- Screw-in housing of a battery cell's relief valve. It holds a rubber cup, its seat, a flame-stopping disc and a cap, and is changed as a unit.
- Datum: the rim of the lid's neck, 38 mm outside. Thread M30 x 2, from 2 to 12 mm below the rim.
- Gasket on the rim: 38 x 31.2 mm, 3 mm thick, to be squeezed to 2.4 mm.
- Rubber cup, open end up: 19 mm outside, 15 mm bore. Its rim bears on a roof, its floor bulges up into the cup to release gas.
- Seat, ABS: a 23.8 mm plug with 1° taper enters from below, and its shoulder lands on the housing's end. The roof must lie 14 mm above that end, to 0.08 mm.
- Ceramic disc, 25 x 3 mm: all gas leaves through it.
- Cap, ABS: 16 ribs, 1.6 mm wide, reach 14.7 mm from the axis. The key turns them with 4 N m.
- Acid mist, -20 to +50 °C; opens at 15 kPa.
- 20,000 a year.

Seat and cap are ABS, so an ABS body can be solvent-cemented to both. It is injection moulded, and the half of the mould with the thread unscrews.

- **Gasket:** a 32 mm shoulder, 2.4 mm high, lands on the neck. It fixes the squeeze at 20% however hard the key is turned, and the gasket stretches onto it.
- **Roof:** 2 mm thick and 14 mm above the end face. With the seat this sets the cup's squeeze, and so the opening pressure. A 14.7 mm spigot centres the cup.
- **Holes:** two of 1.5 mm, 10.6 mm from the axis, pass the gas just outside the cup. A third in the middle lets air out of the cup as its floor rises.
- **Disc seat:** a ledge about 1 mm wide carries the disc's rim all round, with 0.15 mm left for a bond that stops a flame passing it.
- **Notches:** 16 in the 38 mm flange, 1.2 mm deep, take the ribs. 4 N m gives 4/(0.01375 x 16) = 18 N on each, or 18/(1.2 x 1.9) = 8 MPa.

The model, in OpenSCAD:

```openscad
// Valve body. Heights count from the underside of its flange, 2.4 mm above the rim of the lid's neck.

$fn = 96;
eps = 0.01;

DRAFT = 1;
NECK_D = 38;
NECK_FILLET = 0.8;
GASKET_T = 3;
GASKET_SQUEEZE = 0.6;
STOP_D = 32;
STOP_H = GASKET_T - GASKET_SQUEEZE;  // a shoulder inside the gasket lands on the neck
FLANGE_T = 2.5;
CAP_RIBS = 16;
CAP_RIB_W = 1.6;
CAP_RIB_R = 14.7;
NOTCH_DEPTH = 1.2;
CEMENT_GAP = 0.1;
PLUG_D = 30;
PLUG_L = 18;
PLUG_CHAMFER = 1;
ARRESTER_D = 25;
ARRESTER_Z = -0.8;
ARRESTER_PLAY = 0.3;
CHAMBER_D = 24;
ROOF_Z = -4;  // the roof backs the first turn of the thread
VALVE_WALL = 2;
PLENUM_Z = ROOF_Z + VALVE_WALL;
VENT_D = 1.5;
VENT_R = 10.6;
RUBBER_BORE = 15;

function row(count, pitch) = [for (i = [0 : count - 1]) (i - (count - 1) / 2) * pitch];

function lean(height, angle = DRAFT) = height * tan(angle);

// A boss or bore that is d across at z0 and narrows toward z1.
module cone(d, z0, z1, angle = DRAFT) {
    rotate_extrude()
        polygon([[0, z0], [d / 2, z0], [d / 2 - lean(abs(z1 - z0), angle), z1], [0, z1]]);
}

// Flange with a rounded top edge, stop and plug
module outside() {
    fillet_z = FLANGE_T - NECK_FILLET;
    fillet_x = NECK_D / 2 - lean(fillet_z) - NECK_FILLET / cos(DRAFT);
    steps = 16;
    rotate_extrude()
        polygon(concat(
            [
                [0, -PLUG_L],
                [PLUG_D / 2 - PLUG_CHAMFER, -PLUG_L],
                [PLUG_D / 2, -PLUG_L + PLUG_CHAMFER],
                [PLUG_D / 2, -STOP_H],
                [STOP_D / 2 - lean(STOP_H), -STOP_H],
                [STOP_D / 2, 0],
                [NECK_D / 2, 0]
            ],
            [for (i = [0 : steps])
                let (a = DRAFT + (90 - DRAFT) * i / steps)
                [fillet_x + NECK_FILLET * cos(a), fillet_z + NECK_FILLET * sin(a)]],
            [[0, FLANGE_T]]
        ));
}

difference() {
    union() {
        difference() {
            outside();
            // Arrester seat, plenum and chamber
            cone(ARRESTER_D + ARRESTER_PLAY, ARRESTER_Z, FLANGE_T + eps, -DRAFT);
            cone(ARRESTER_D - 2 + 2 * lean(eps), ARRESTER_Z + eps, PLENUM_Z);
            cone(CHAMBER_D + 2 * lean(eps), -PLUG_L - eps, ROOF_Z);
        }
        // The spigot that centres the rubber
        cone(RUBBER_BORE - 0.3 + 2 * lean(eps), ROOF_Z + eps, ROOF_Z - 1.5);
    }
    // Roof holes
    for (x = row(3, VENT_R))
        translate([x, 0, -PLUG_L])
            cylinder(d = VENT_D, h = PLUG_L + FLANGE_T);
    // Notches take the key's torque from the cap's ribs
    for (i = [0 : CAP_RIBS - 1])
        rotate([0, 0, i * 360 / CAP_RIBS])
            translate([CAP_RIB_R + CEMENT_GAP - 3, -CAP_RIB_W / 2 - CEMENT_GAP, FLANGE_T - NOTCH_DEPTH])
                cube([3, CAP_RIB_W + 2 * CEMENT_GAP, NOTCH_DEPTH + eps]);
}
```
